In a powered prosthetic hand, this arm swings the whole thumb about one axis and holds the pivot about which it bends. "Forward" is measured along the swing axis from the rear shank's seat, "out" from that axis.

- Rear: 6.02 mm steel shank, 3.6 mm long, pressed in, with a 1.5 mm cross pin 1.8 mm forward.
- Front: 3 mm dowel on the axis. Its bush starts 39.3 mm forward. An 8 x 1.5 mm ring magnet rides before it.
- Bend pivot: 3 mm pin, 24.2 forward, 10 out. It holds a fixed wheel, 16.7 mm across and 4 wide, with a 2 mm lock pin 28.6 forward, 11.75 out.
- The thumb's fork has an 8.2 mm gap and a flat back 16.6 mm behind the pivot. It turns from 12° to 72° forward of straight out and stops on this part at both ends. Closed, a land 6.6 mm from the pivot arrives.
- Cover: one M2 screw, 23 forward, on the side away from the thumb.
- Bending 1 N m, swing 1.4 N m. 40 a year.

Three axes and two stops must agree in one piece, so I mill it from 7075 aluminium, from five sides, and finish the pin holes in a jig.

The thumb's fork sweeps the space round the pivot. The load therefore passes behind it, along a spine 14 mm wide and 3.3 mm thick on the far side of the swing axis. It is weakest at the cover's 2 mm screw hole. The hardest bending comes when the thumb stalls on its open stop with the full 1 N m. The fork's back then presses on the spine along a line 6.6 mm from the pivot and 9.4 mm from the hole. The force is 1,000 N mm / 6.6 mm = 152 N, and the stress is 152 N x 9.4 mm / 21.8 mm³ = 66 MPa. The swing's 1.4 N m twists the spine as well, with a shear of about 1,400 N mm / (0.28 x 12 mm x (3.3 mm)²) = 38 MPa. Both at once make √(66² + 3 x 38²) = 93 MPa, under a fifth of the 500 MPa or so at which 7075-T6 yields.

At the front a head, 7.4 mm thick, holds the dowel. Its face lies 37.2 mm forward, which leaves room for the magnet and 0.6 mm to the bush. From the head grows a tongue 8 mm wide, to fit the 8.2 mm fork. A 4.1 mm slot in it takes the wheel, and both pins cross it.

The tongue's nose is cut to meet the closing land at 72°. A raised flat on the spine meets the fork's back at 12°. So both stops meet face to face. The rear boss is 11 mm across, round the pressed shank.

CAD program (build123d, mm):

```python
"""Thumb carrier. The nose of its tongue is the thumb's closing stop; the fork's back opens flat onto a land on its spine.

x runs out from the swing axis toward the thumb, y rearward along that axis. The shank's seat is at y = -21.5, and forward is -y.
"""

import math
from types import SimpleNamespace
from build123d import *

PIVOT_D, PIN_D = 3, 2  # ISO 2338 dowels
TIGHT = 0.02
LEAD_IN = 0.3
TEETH = 25
WHEEL_W = 4
PRESSURE = 25


def worm_stage(module, pitch_d, backlash, rim_d):
    """The sizes of a single-start worm and its wheel, whose rim is hollowed down to wheel_d."""
    lead = math.pi * module
    return SimpleNamespace(module=module, pitch_d=pitch_d, backlash=backlash, lead=lead, helix=math.degrees(math.atan(module / pitch_d)), wheel_d=module * (TEETH + 2), worm_d=pitch_d + 2 * module,
                           root_d=pitch_d - 2.5 * module, runout_d=pitch_d - 3 * module, groove=lead / 2 - 2.5 * module * math.tan(math.radians(PRESSURE)), centres=(module * TEETH + pitch_d) / 2,
                           hob_r=pitch_d / 2 + 1.25 * module, rim_d=rim_d)


BEND = worm_stage(0.6, 7, 0.1, 16.7)
LOCK_R = 4.7  # the pin that keeps a digit's wheel from turning
OPEN = 25
TONGUE_W = 8
TONGUE_R = 5
SLOT_W = WHEEL_W + 0.1
HOUSING_BACK = -16.6
STOP_LAND = 6.6
THUMB_PIVOT, THUMB_OPEN, THUMB_RANGE = (10, -45.7), 12, 60
CARRIER_W, FOOT_R, FOOT_END, SPINE, SPINE_T, HEAD_IN, HEAD_OUT = 14, 5.5, -25.2, -10.8, 3.3, -51.3, -58.7
HEAD_HOLE, HEAD_HOLE_D, HEAD_HOLE_DEPTH = (7, -53), 1, 2
SWING_X = -19.2  # y of the middle of the wheel that swings this part, just behind the shank's seat
SPIGOT_D = 6
CROSS_PIN_D = 1.5
CROSS_PIN_AT = 1.8
TAKE_UP = 0.3
FAIRING_SCREW, FAIRING_TAP = -44.5, 5.2


def polar(r, angle):
    return r * math.cos(math.radians(angle)), r * math.sin(math.radians(angle))


def across(y):
    """A sketch plane at this y, drawn in x and z; it faces forward, toward -y."""
    return Plane.XZ.offset(-y)


def boss(at, way, d, length, mode=Mode.ADD):
    add(Solid.make_cylinder(d / 2, length, Plane(at, z_dir=way)), mode=mode)


def bore(at, way, d, depth, point=False, sink=0):
    """A hole, with the drill's point or a 90 degree countersink."""
    boss(at, way, d, depth, Mode.SUBTRACT)
    if point:
        add(Solid.make_cone(d / 2, 0, 0.3 * d, Plane(Vector(at) + Vector(way) * depth, z_dir=way)), mode=Mode.SUBTRACT)
    if sink:
        add(Solid.make_cone(sink / 2, d / 2, (sink - d) / 2, Plane(at, z_dir=way)), mode=Mode.SUBTRACT)


def outline(corners, plane=Plane.XY):
    """A sketch through corners (x, y) or (x, y, radius)."""
    turn = sum(a[0] * b[1] - b[0] * a[1] for a, b in zip(corners, [*corners[1:], corners[0]]))
    with BuildSketch(plane, mode=Mode.PRIVATE) as sketch:
        Polygon(*[c[:2] for c in corners[:: 1 if turn > 0 else -1]], align=None)
        for x, y, r in (c for c in corners if len(c) == 3):
            fillet(sketch.vertices().sort_by_distance((x, y, 0))[0], r)
    return sketch.sketch


def stop_face(angle, *places):
    """Where the thumb's closing land lies, from the pivot, when the thumb has closed to this angle."""
    return [tuple(Vector(x, STOP_LAND - 0.02).rotate(Axis.Z, -angle))[:2] for x in places]


LOCK_ANGLE = -OPEN - 3 * 360 / TEETH
TONGUE_PINS = [((0, 0, TONGUE_W / 2), PIVOT_D), ((*polar(LOCK_R, LOCK_ANGLE), TONGUE_W / 2), PIN_D)]
FOOT = SWING_X - WHEEL_W / 2 - TAKE_UP
HEAD_ROUND, HEAD_CORNER, HEAD_NOSE = 4, 5, 13
SPINE_LAND = (5.2, 8)  # where the land starts and ends along the fork's back, from the pivot's level
CARRIER_SLOT_FLOOR, CARRIER_SLOT_END = 3.3, THUMB_PIVOT[1] - BEND.wheel_d / 2


def head_plan():
    half = CARRIER_W / 2
    return outline([(x, z, HEAD_CORNER) for x, z in ((SPINE, -half), (HEAD_NOSE, -half), (HEAD_NOSE, half), (SPINE, half))], across(HEAD_IN))


(r, y), inner = THUMB_PIVOT, SPINE + SPINE_T
high, low = ((r + a, y + b) for a, b in stop_face(THUMB_OPEN + THUMB_RANGE, 3.5, 8))
land = [tuple(Vector(THUMB_PIVOT) + Vector(HOUSING_BACK - 0.01, along).rotate(Axis.Z, -THUMB_OPEN))[:2] for along in SPINE_LAND]
with BuildPart() as part:
    extrude(head_plan(), HEAD_IN - HEAD_OUT)
    fillet(part.faces().sort_by(Axis.Y)[0].edges(), HEAD_ROUND)
    spine = [(SPINE, HEAD_IN - 1), (inner + 2.3, HEAD_IN - 1), (inner + 2.3, HEAD_IN), (inner, HEAD_IN, 2.2), (inner, -41.3, 6), *land,
             (-3.6, -28.1, 4), (2, FOOT_END), (-7, FOOT_END), (SPINE, -41, 10)]
    add(split(extrude(outline(spine), CARRIER_W / 2, both=True, mode=Mode.PRIVATE), across(HEAD_IN), Keep.BOTTOM, Mode.PRIVATE))
    boss((0, FOOT_END, 0), (0, 1, 0), 2 * FOOT_R, FOOT - FOOT_END)
    extrude(outline([(2.6, FOOT_END), (6.1, FOOT_END + 1.2), (6.1, FOOT_END)]), CARRIER_W, both=True, mode=Mode.SUBTRACT)
    shoulder = Vector(THUMB_PIVOT) + Vector(polar(TONGUE_R, 40))
    tongue = [(r - TONGUE_R - 1.7, HEAD_IN), (r - TONGUE_R, HEAD_IN, 1.6), (r - TONGUE_R, y), (shoulder.X, shoulder.Y), (*high, 2), (low[0], HEAD_IN, 0.6), (r, HEAD_IN), (r, HEAD_IN - 1)]
    extrude(outline(tongue), TONGUE_W / 2, both=True)
    with Locations(THUMB_PIVOT):
        Cylinder(TONGUE_R, TONGUE_W)
    with BuildSketch(Plane.YZ.offset(CARRIER_SLOT_FLOOR)):
        SlotCenterPoint((y, 0), (CARRIER_SLOT_END, 0), SLOT_W)
    extrude(amount=BEND.wheel_d, mode=Mode.SUBTRACT)
    for at, d in TONGUE_PINS:
        bore(Vector(THUMB_PIVOT) + at, (0, 0, -1), d - TIGHT, TONGUE_W, sink=(d + 2 * LEAD_IN) * (d == PIVOT_D))
    bore((*HEAD_HOLE, CARRIER_W / 2), (0, 0, -1), HEAD_HOLE_D, HEAD_HOLE_DEPTH, point=True)
    bore((0, HEAD_OUT, 0), (0, 1, 0), PIVOT_D - TIGHT, HEAD_IN - HEAD_OUT, sink=PIVOT_D + 2 * LEAD_IN)
    bore((0, FOOT, 0), (0, -1, 0), SPIGOT_D, 8, sink=SPIGOT_D + 2 * LEAD_IN)
    bore((0, FOOT - CROSS_PIN_AT, FOOT_R), (0, 0, -1), CROSS_PIN_D, 2 * FOOT_R)
    bore((SPINE, FAIRING_SCREW, 0), (1, 0, 0), 2, FAIRING_TAP)

result = part.part
```
